- Presses on the spring that helps a prosthetic knee straighten, and shows the electronics how far the knee is bent.
- Datum: axis of the 6 mm steel cross pin that two links push on, at the top of the stroke. Stroke 25.4 mm down.
- Guide: aluminium bore of 16.00 mm, from 28.9 to 75.4 below the datum.
- Spring: 12 mm outside, 1.6 wire, upper end 13 below the datum. 46 N at the top, about 100 N at the bottom.
- A screw plug's head lies 5.6 above the datum.
- A magnet, 6 across and 8 long, must travel with it, centred about 7 below the pin. Sensors read it from the side.
- Once a stride, without oil.
- 600 a year.

Acetal slides dry on aluminium and doesn't disturb the magnet's field, so I turn the piston from rod, skirt first.

It is 15.85 across, 0.15 less than its guide. The skirt reaches 49 below the pin. At the top of the stroke about 18 mm of it still run in the guide after the chamfers, and at the bottom it ends 1 mm short of the guide's step. The crown ends 4.9 above the pin, under the plug.

The spring stands inside the skirt, in a bore of 12.6 that ends at 13 below the pin. That leaves a wall of 1.6.

The magnet drops into a 6.2 pocket from the crown, down to 11.1. The cross pin, pressed through its reamed hole, then shuts it in with 0.1 of air, so it needs no glue. Between magnet and spring seat remain 1.9 mm of plastic.

The part in CadQuery (millimetres):

```python
"""Piston."""

import cadquery as cq

CROSS_PIN_D = 6
PISTON_D, PISTON_PLAY, PISTON_CROWN, PISTON_SKIRT, PISTON_SEAT, SPRING_BORE = 16, 0.15, 4.9, -49, -13, 12.6  # heights from the cross pin
MAGNET_D = 6
MAGNET_Z = -11.1
PISTON_OUTSIDE = [(PISTON_D / 2 - 0.8, PISTON_SKIRT), ((PISTON_D - PISTON_PLAY) / 2, PISTON_SKIRT + 1), ((PISTON_D - PISTON_PLAY) / 2, PISTON_CROWN)]

cross_pin = cq.Workplane("XZ").circle(CROSS_PIN_D / 2).extrude(PISTON_D, both=True)
magnet = (
    cq.Workplane("XY", origin=(0, 0, MAGNET_Z))
    .circle((MAGNET_D + 0.2) / 2)
    .extrude(PISTON_CROWN - MAGNET_Z)
)

piston = (
    cq.Workplane("XZ")
    .polyline([
        *PISTON_OUTSIDE,
        (0, PISTON_CROWN),
        (0, PISTON_SEAT),
        (SPRING_BORE / 2, PISTON_SEAT),
        (SPRING_BORE / 2, PISTON_SKIRT),
    ])
    .close()
    .revolve(360, (0, 0, 0), (0, 1, 0))
    .cut(cross_pin)
    .cut(magnet)
)

result = piston
```
